Please design the end block for the free end of a ball screw. The screw grows 0.3 mm as it warms, and the block must hold it radially but never axially. Coordinates: x across, y up from the base, z outward from the frame's end.

- Two 6204 bearings (47 outside, 14 wide each) on axis (0, 56), from z 7 to 35, fast on the shaft. Their outer rings must not creep round.
- The shaft ends at z 40. A push-in cap with an 8 mm spigot closes the bore. It is hollow, 38 mm inside, and leaves the shaft room out to z 58.
- Frame: M8 at (±92.5, 91.5), (±56.5, 9); fixed 5 mm dowels at (±95, 39), distance scatter up to 0.09. Cover: M5 at (±39, 91.5).
- Strip deflectors 33 × 79.6 × 26.5 deep at (±65, 56), with M4 ears 3 thick, ±21.5 from centre.
- Buffers with M6 studs, 18 long, at (±42.5, 73), take 15 kN together.
- Bed nuts pass at x ±89 below y 11.
- The frame's side grooves for clamps, from x ±89 outward at y 20 to 29, stay open at the end.

No alignment at assembly. 800 a year, in chips and oil mist.

The bearings have to slide, so the seat is a plain 47 mm bore right through, with no shoulder. The block is 47 mm thick: the cap's spigot then ends at z 39, 4 mm from the bearings, and the 0.3 mm of growth never touches it.

Creep is stopped from below. Two M6 holes, one under each bearing, take a rubber plug and a set screw. Rubber grips the ring but lets it slide.

It is milled from 6061-T6 plate. The last set-up finishes the bore together with the dowel features, one round hole and one slot 6 mm long, so the bearing's line comes from machining. The slot takes up the scatter between the pins.

Deflector pockets are 33.4 × 80 × 27 deep, with 3 mm recesses for the ears. A 10 mm hole behind each lets the deflector be pushed out. The buffers push this block away from the frame. They sit nearer the upper M8 screws, which take 15 × 64 / 82.5 / 2 = 5.8 kN each.

CAD program (CadQuery, mm):

```python
"""Floating block."""

import cadquery as cq

WIDTH = 200
TOP = 98
SIDE = WIDTH / 2
AXIS_Z = 56  # ball screw
TRACK_Y = 65  # strips and their deflectors
LEAD_IN = 0.5  # mouths of bores
PITCH = {4: 0.7, 5: 0.8, 6: 1.0, 8: 1.25}
CORE = {4: 3.3, 5: 4.2, 6: 5.0, 8: 6.8}
CLEAR = {4: 4.5, 5: 5.5, 6: 6.6, 8: 9.0}
CORNER_SCREWS = [(92.5, 91.5), (56.5, 9)]
DOWEL_AT, DOWEL_ACCESS = (95, 39), 6.5
DOWEL_D = 5
DOWEL_LAND, DOWEL_LEAD_IN, DOWEL_SLOT_L = 8, 0.3, 6  # the dowel at +x has a round hole and the one at -x a slot of its width, which takes up the error in their distance
SLIP = 0.01
EAR_PITCH, EAR_W, EAR_T = 43, 12, 3
COVER_SCREW = (39, 91.5)
FLOATING_T = 47
FLOATING_FAR = 1
BLOCK_BASE_Z, BLOCK_BASE_Y, BLOCK_EDGE = 1, 65, 0.6
BLOCK_WAIST_Y, BLOCK_WAIST_Z = 88, (15.5, 33)  # leaves the frame's grooves and base slots open
NOTCH_R, NOTCH_DEPTH = 8.5, 8
COVER_SINK_D, COVER_SINK = 10, 5
PLUG_AT = (72.5, 55)
PLUG_SINK_D = 13
PLUG_D = 10
PLUG_HEAD_T = 1.5
POCKET_W, POCKET_H, POCKET_DEPTH, POCKET_R = 33.4, 80, 27, 4.5  # for a deflector
EAR_PLAY, EAR_THREAD = 0.4, 9
BUFFER_AT = (42.5, 73)
BUFFER_THREAD = 20
SET_SINK = 12  # clearance before the set screws' threads
FLOAT_D, FLOAT_W, FLOAT_Z = 47, 14, 7  # 6204-2RS, from the block's joint face
DAMPER_L = 8
DAMPER_SQUEEZE = 1
DAMPER_Z = [FLOAT_Z + FLOAT_W / 2, FLOAT_Z + 1.5 * FLOAT_W]
SIGNS = (-1, 1)


def mirrored(half):
    """A whole outline from its right half, which runs from the bottom to the top."""
    return [*half, *[(-u, v) for u, v in reversed(half)]]


def both_sides(*points):
    return [(s * u, v) for u, v in points for s in SIGNS]


def drill_depth(size, thread):
    return round(thread + 3 * PITCH[size], 1)


def tapped(block, points, size, thread, z=0):
    return (
        block.copyWorkplane(cq.Workplane("XY", origin=(0, 0, z)))
        .pushPoints(points)
        .circle(size / 2)
        .cutBlind(thread)
        .pushPoints(points)
        .circle(CORE[size] / 2)
        .cutBlind(drill_depth(size, thread))
    )


BLOCK_HULL = mirrored([(BLOCK_BASE_Y, BLOCK_BASE_Z), (BLOCK_WAIST_Y, BLOCK_WAIST_Z[0]), (SIDE, BLOCK_WAIST_Z[1]), (SIDE, TOP)])
EAR_HOLES = both_sides((TRACK_Y - EAR_PITCH / 2, AXIS_Z), (TRACK_Y + EAR_PITCH / 2, AXIS_Z))


def end_block(thick, far):
    """Outline, screw and dowel holes, and the pockets in which the strips turn. far: 1 or -1, the side in x on which the dowel hole is round."""
    block = (
        cq.Workplane("XY")
        .polyline(BLOCK_HULL)
        .close()
        .extrude(thick)
        .faces(">Z")
        .edges()
        .chamfer(BLOCK_EDGE)
    )
    waist = (
        cq.Workplane("XY")
        .pushPoints(both_sides((BLOCK_WAIST_Y + SIDE / 2, BLOCK_WAIST_Z[1] - TOP / 2)))
        .rect(SIDE, TOP)
        .extrude(thick)
    )
    notches = (
        cq.Workplane("XY", origin=(0, 0, thick - NOTCH_DEPTH))
        .pushPoints(
            both_sides(
                *[
                    (x + SIDE / 4 - NOTCH_R, y + rise * (SIDE / 4 - NOTCH_R))
                    for (x, y), rise in zip(CORNER_SCREWS, (1, -1))
                ]
            )
        )
        .rect(SIDE / 2, SIDE / 2)
        .extrude(NOTCH_DEPTH)
        .edges("|Z")
        .fillet(NOTCH_R)
    )
    pockets = (
        cq.Workplane("XY")
        .pushPoints(both_sides((TRACK_Y, AXIS_Z)))
        .rect(POCKET_W, POCKET_H)
        .extrude(POCKET_DEPTH)
        .edges("|Z")
        .fillet(POCKET_R)
    )
    ears = (
        cq.Workplane("XY")
        .pushPoints(both_sides((TRACK_Y, AXIS_Z)))
        .slot2D(EAR_PITCH + EAR_W + EAR_PLAY, EAR_W + EAR_PLAY)
        .extrude(EAR_T)
    )
    block = block.cut(waist).cut(notches).cut(pockets).cut(ears)

    block = tapped(block, EAR_HOLES, 4, EAR_THREAD, EAR_T)
    block = tapped(block, both_sides(BUFFER_AT), 6, BUFFER_THREAD)

    round_at = [(far * DOWEL_AT[0], DOWEL_AT[1])]
    slot_at = [(-far * DOWEL_AT[0], DOWEL_AT[1])]
    block = (
        block.copyWorkplane(cq.Workplane("XY"))
        .pushPoints(round_at)
        .circle((DOWEL_D + SLIP) / 2)
        .cutBlind(DOWEL_LAND)
        .pushPoints(round_at)
        .circle(DOWEL_D / 2 + DOWEL_LEAD_IN)
        .cutBlind(DOWEL_LEAD_IN, taper=45)
        .pushPoints(slot_at)
        .slot2D(DOWEL_SLOT_L, DOWEL_D + SLIP)
        .cutBlind(DOWEL_LAND)
        .pushPoints(slot_at)
        .slot2D(DOWEL_SLOT_L + 2 * DOWEL_LEAD_IN, DOWEL_D + SLIP + 2 * DOWEL_LEAD_IN)
        .cutBlind(DOWEL_LEAD_IN, taper=45)
    )

    return (
        block.copyWorkplane(cq.Workplane("XY", origin=(0, 0, thick)))
        .pushPoints(both_sides(*CORNER_SCREWS))
        .hole(CLEAR[8], thick)
        .pushPoints(both_sides(COVER_SCREW))
        .cboreHole(CLEAR[5], COVER_SINK_D, COVER_SINK, thick)
        .pushPoints(both_sides(DOWEL_AT))
        .hole(DOWEL_ACCESS, thick - DOWEL_LAND)
        .pushPoints(both_sides(PLUG_AT))
        .cboreHole(PLUG_D, PLUG_SINK_D, PLUG_HEAD_T, thick - POCKET_DEPTH)
    )


DAMPER_Y = AXIS_Z - FLOAT_D / 2 - DAMPER_L + DAMPER_SQUEEZE  # the set screw's tip
DAMPER_THREAD = DAMPER_Y - BLOCK_BASE_Z + 2
DAMPERS = [(0, z) for z in DAMPER_Z]

block = (
    end_block(FLOATING_T, FLOATING_FAR)
    .pushPoints([(0, AXIS_Z)])
    .hole(FLOAT_D, FLOATING_T)
    .edges(cq.selectors.RadiusNthSelector(-1))
    .chamfer(LEAD_IN)
)

result = (
    block.copyWorkplane(cq.Workplane("XZ", origin=(0, BLOCK_BASE_Z, 0)))
    .pushPoints(DAMPERS)
    .hole(CORE[6], AXIS_Z - BLOCK_BASE_Z)
    .pushPoints(DAMPERS)
    .hole(6, DAMPER_THREAD)
    .pushPoints(DAMPERS)
    .hole(CLEAR[6], SET_SINK)
)
```
